This is the sliding table of a ball-screw axis. Heights are from the axis's base, x and y from the carriage's centre.

Below, four guide blocks (34 wide, 56.8 long) sit at x ±39, y ±41, tops at 44 mm, with M4 threads on 26 x 26 mm, 6 mm deep. The ball nut's axis is at 35 mm: body 36 mm and 47 mm long, with a grease groove 38 mm behind the flange; flange 10 mm thick and 40.4 mm square, M4 screws on a 47 mm circle, 2.1 kN thrust. At the other end a 44 mm wide housing enters by up to 31.4 mm. A steel sensor flag is screwed on under the nut, its top at 13 mm, with M3 at x -12 and 16, y 15.

Above, a fixed cover reaches y ±53, underside 61 mm at its edges. The base's walls start at y ±60.5 and are 50 mm high. The load bolts on at 75 mm height with M6 at x ±35 and ±60, y ±61, and 6 mm dowels at x 0, y ±61. It is 30 kg, centred 132 mm higher.

Grease must reach the nut from outside. 400 a year.

The table must pass under the cover and reach up past both its edges. That shape is constant along the travel, so I extrude it in 6061, saw it to 135 mm to cover the guide blocks, and mill only the working faces.

The deck lies at 59 mm, 2 mm under the cover's edges. Two wings rise beside it to 75 mm, with 1.5 mm to the cover and 2 mm over the walls. They carry the M6 threads, a reamed dowel hole and a dowel slot, which forgives spacing error.

A 4 mm high shoulder locates the left row of blocks. The right row has 1.4 mm free and finds its own place. Sixteen M4 screws clamp 9 mm of metal.

The nut's bore is 36.2 mm, so the nut can align to the screw before it is tightened. A 15 mm notch sinks its flange and screw heads. A 32 mm notch at the other end admits the housing. A drilled way from a nipple thread in the left wing brings grease to the nut.

CAD program (CadQuery, mm):

```python
"""Large carriage."""

import math
import cadquery as cq

carriage, deck, deck_edge = 135, 59, 59
wing_under, wing_top, wing_in, wing_out = 52, 75, 54.5, 67
boss, boss_under = 22.6, 13
seat, rail_y, axis, nest = 20, 41, 35, 32
block_x, head_seat = 39, 53
wing_screw, wing_y, wing_x, wing_dowel = 6, 61, (-60, -35, 35, 60), 6
guide_top, guide_block, guide_holes = 24, 34, 26
DATUM_HIGH = 4

# DIN 69051 body and bolt circle
nut_length, nut_thick, nut_circle, nut_screw = 57, 10, 47, 4
nut_sunk, nut_seat, nut_cored = 15, 36.2, 35.5

# from a nipple in the carriage's side to a groove round the nut, port behind its flange
grease_high, grease_deep = 57, 60
grease_port, grease_way, grease_thread, grease_slope, grease_proud = 38, 5, 7.5, 8, 0.7

DOWEL_SLOT = 1  # of each two dowels, one enters a slot that points at the other and is so much longer than wide
flag_x, flag_y = (-12, 16), 15
PITCH = {3: 0.5, 4: 0.7, 6: 1}
block_clear, block_counterbore = 4.5, 8
RUN_OUT = 2  # pitches drilled under a blind thread
LEAD_IN = {"reamed": 0.3, "bored": 0.5}
SIDES = (-1, 1)


def tapped(body, plane, spots, d, depth):
    """Blind threaded holes, each with its tap drill's run-out."""
    pitch = PITCH[d]
    return body.copyWorkplane(cq.Workplane(plane)).pushPoints(spots).cboreHole(d - pitch, d, depth, depth + RUN_OUT * pitch)


# Nut boss, block seats, and the two wings that pass out beside the cover
block_seat = seat + guide_top
datum = rail_y - guide_block / 2  # the shoulder for the left row of guide blocks; the right row finds its own place
upper = [
    (deck_edge, block_seat), (deck_edge, wing_under), (wing_out, wing_under),
    (wing_out, wing_top), (wing_in, wing_top), (wing_in, deck),
]
foot = [(boss - 0.5, boss_under), (boss, boss_under + 0.5)]
right = [*foot, (boss, block_seat), *upper]
left = [*foot, (boss, block_seat - DATUM_HIGH), (datum, block_seat - DATUM_HIGH), (datum, block_seat), *upper]
outline = right + [(-y, z) for y, z in reversed(left)]

slide = cq.Workplane("YZ").polyline(outline).close().extrude(carriage / 2, both=True)
slide = (
    slide.edges("|X")
    .filter(lambda e: wing_under - 0.1 < e.Center().z < deck + 0.1)
    .fillet(1)
)

# notches for the fixed bearing's housing and for the nut's flange
for a, deep in zip(SIDES, (nest, nut_sunk)):
    notch = cq.Workplane("XY").box(deep, 2 * boss, wing_top, centered=(True, True, False))
    slide = slide.cut(notch.translate((a * (carriage - deep) / 2, 0, 0)))

# nut
flange_seat = carriage / 2 - nut_sunk
flange = cq.Plane(origin=(flange_seat, 0, axis), xDir=(0, 1, 0), normal=(1, 0, 0))
slide = (
    slide.copyWorkplane(cq.Workplane(flange))
    .pushPoints([(0, 0)])
    .cboreHole(nut_cored, nut_seat, nut_length - nut_thick + 1)
)
slide = (
    slide.edges("%CIRCLE")
    .filter(lambda e: abs(e.radius() - nut_seat / 2) < 1e-3)
    .edges(">X")
    .chamfer(LEAD_IN["bored"])
)
on_circle = nut_circle / 2 * math.cos(math.radians(45))
slide = tapped(slide, flange, [(a * on_circle, b * on_circle) for a in SIDES for b in SIDES], nut_screw, 11.5)

# wings
top = cq.Plane(origin=(0, 0, wing_top), xDir=(1, 0, 0), normal=(0, 0, 1))
slide = tapped(slide, top, [(x, a * wing_y) for a in SIDES for x in wing_x], wing_screw, 12)

# H7: the dowels are pressed into what is bolted on
slide = (
    slide.copyWorkplane(cq.Workplane(top))
    .pushPoints([(0, -wing_y)])
    .cboreHole(wing_dowel - 0.2, wing_dowel, 10, 11)
)
dowel_slot = (
    cq.Workplane("XY", origin=(0, wing_y, wing_top))
    .slot2D(wing_dowel + DOWEL_SLOT, wing_dowel, 90)
    .extrude(-10)
)
slide = slide.cut(dowel_slot)
slide = (
    slide.edges()
    .filter(
        lambda e: e.Center().z > wing_top - 0.01
        and abs(e.Center().x) < 4
        and abs(abs(e.Center().y) - wing_y) < 4
    )
    .chamfer(LEAD_IN["reamed"])
)

# blocks
block_screws = [
    (a * block_x + b * guide_holes / 2, c * (rail_y + d * guide_holes / 2))
    for a in SIDES for b in SIDES for c in SIDES for d in SIDES
]
slide = (
    slide.copyWorkplane(cq.Workplane(top))
    .pushPoints(block_screws)
    .cboreHole(block_clear, block_counterbore, wing_top - head_seat, wing_top - block_seat)
)

# flag
under = cq.Plane(origin=(0, flag_y, boss_under), xDir=(1, 0, 0), normal=(0, 0, -1))
slide = tapped(slide, under, [(x, 0) for x in flag_x], 3, 5.6)

# grease way and nipple
slope = math.radians(grease_slope)
inward = cq.Vector(0, math.cos(slope), -math.sin(slope))
mouth = cq.Vector(flange_seat - grease_port, -wing_out, grease_high) - inward * grease_proud
nipple = cq.Plane(origin=mouth, xDir=(1, 0, 0), normal=inward * -1)
slide = (
    slide.copyWorkplane(cq.Workplane(nipple))
    .pushPoints([(0, 0)])
    .cboreHole(grease_way, 6, grease_thread, grease_deep + grease_proud)
)

result = slide
```
